- Two of these carry a wooden duck on a music box. They should look as thin as a bird's legs.
- Datum: top of the disc that the duck stands on.
- Disc: 5 mm thick, drilled from above to suit the leg. At least 1 mm must stay under the drill's point, whose cone is 0.3 diameters deep.
- Foot: 4 mm thick, glued on the disc, with the leg running through it.
- Body: its underside is 12.3 mm up at the leg, and it can be bored up to 8 mm deep there.
- Load: a 10 N knock on the head, 46.1 mm up, from the front. The legs stand side by side, so each takes half.
- Living rooms, damp in summer. All joints are glued with epoxy.
- 40,000 a year.

Bending just above the foot decides the material: 10 N x (46.1 - 4) mm / 2 = 210 N mm per leg. On a 2.9 mm round that is 88 MPa. Beech dowel breaks at roughly 110 MPa, which is too close. Bamboo reaches about 150 MPa and lets the leg stay thin.

The leg is a plain length of bamboo dowel, sawn to 22 mm, with no shoulder or taper. Holes drilled at 3 mm leave 0.1 mm for glue.

From the bottom up, 3 mm sits in the disc, 4 mm in the foot, 8.3 mm shows and 6.7 mm is in the body. With the 0.9 mm drill cone below it, 1.1 mm of the disc remains. One straight piece thus dowels disc, foot and body together.

The part in CadQuery (millimetres):

```python
"""Duck leg, upright on its own axis. z = 0 is its lower end, 3 mm below the top of the disc."""

import cadquery as cq

GLUE_PLAY = 0.1


class Duck:
    """Diameter of the leg's holes, and the leg's length."""
    dowel_d, leg_l = 3, 22


bird = Duck

leg = cq.Workplane("XY").circle((bird.dowel_d - GLUE_PLAY) / 2).extrude(bird.leg_l)

result = leg
```
